Please design the closing member of a quarter-turn valve with a 76 mm port. It floats between two PTFE seats.

Take its centre as datum, with the stem axis upwards. The seats touch it on circles of about 79 mm, 45 mm to either side. Their free cones would just touch a 119.5 mm sphere, and each must be bent back by 0.25 mm. It enters through a 121 mm opening.

The stem's tang is 13.9 mm thick, with faces 31 mm long, and ends 47.4 mm above centre. A sprung contact under the tang, 8 mm off the axis, earths the ball. When shut, the ball must be free to slide along the pipe under 9.3 kN of line pressure. Turning takes 90 N m, a jam 320. When open, the space round the ball must vent to the line.

The liquids are solvents and mildly acid water. Yearly need: 800.

- **Sphere.** A diameter of 120 mm gives each seat its 0.25 mm of bend and still passes the 121 mm opening.
- **Port.** The ends of the 76 mm bore are faced to 91 mm and their outer edges rounded by 1.5 mm, because a sharp edge would shave the PTFE.
- **Slot.** It is 14 mm wide, open at both ends and square to the port. When the valve is shut it therefore lies along the pipe, and pressure can slide the ball onto the downstream seat. Its floor is 47 mm above centre, which leaves 9 mm of metal over the port and a flat landing for the earthing contact. In a jam the tang bears on the slot's sides with 320,000 / (10.1 × 15.5²) = 132 MPa if spread evenly, below the yield of 316 at about 205.
- **Vent.** A 4 mm hole joins slot and port, and so relieves the cavity when open.

The ball is turned from hollow 316 bar, slotted, ground and polished to spare the seats.

The model, in CadQuery:

```python
"""Ball. The port runs along Y, the slot along X."""

import cadquery as cq

BALL_R, PORT_R, BALL_END, BALL_BLEND, SLOT_W, SLOT_Z, VENT_D = 60, 38, 45.5, 1.5, 14, 47, 4
UP = (True, True, False)

port = cq.Workplane("XZ").circle(PORT_R).extrude(BALL_R, both=True)
slot = cq.Workplane("XY", origin=(0, 0, SLOT_Z)).box(2 * BALL_R, SLOT_W, BALL_R, centered=UP)
vent = cq.Workplane("XY").circle(VENT_D / 2).extrude(BALL_R)

ball = (
    cq.Workplane("YZ")
    .sphere(BALL_R)
    .intersect(cq.Workplane("XY").box(3 * BALL_R, 2 * BALL_END, 3 * BALL_R))
    .faces("|Y")
    .edges()
    .fillet(BALL_BLEND)  # spares the seats
    .cut(port)
    .cut(slot)
    .cut(vent)  # relieves the cavity when open
)

result = ball
```
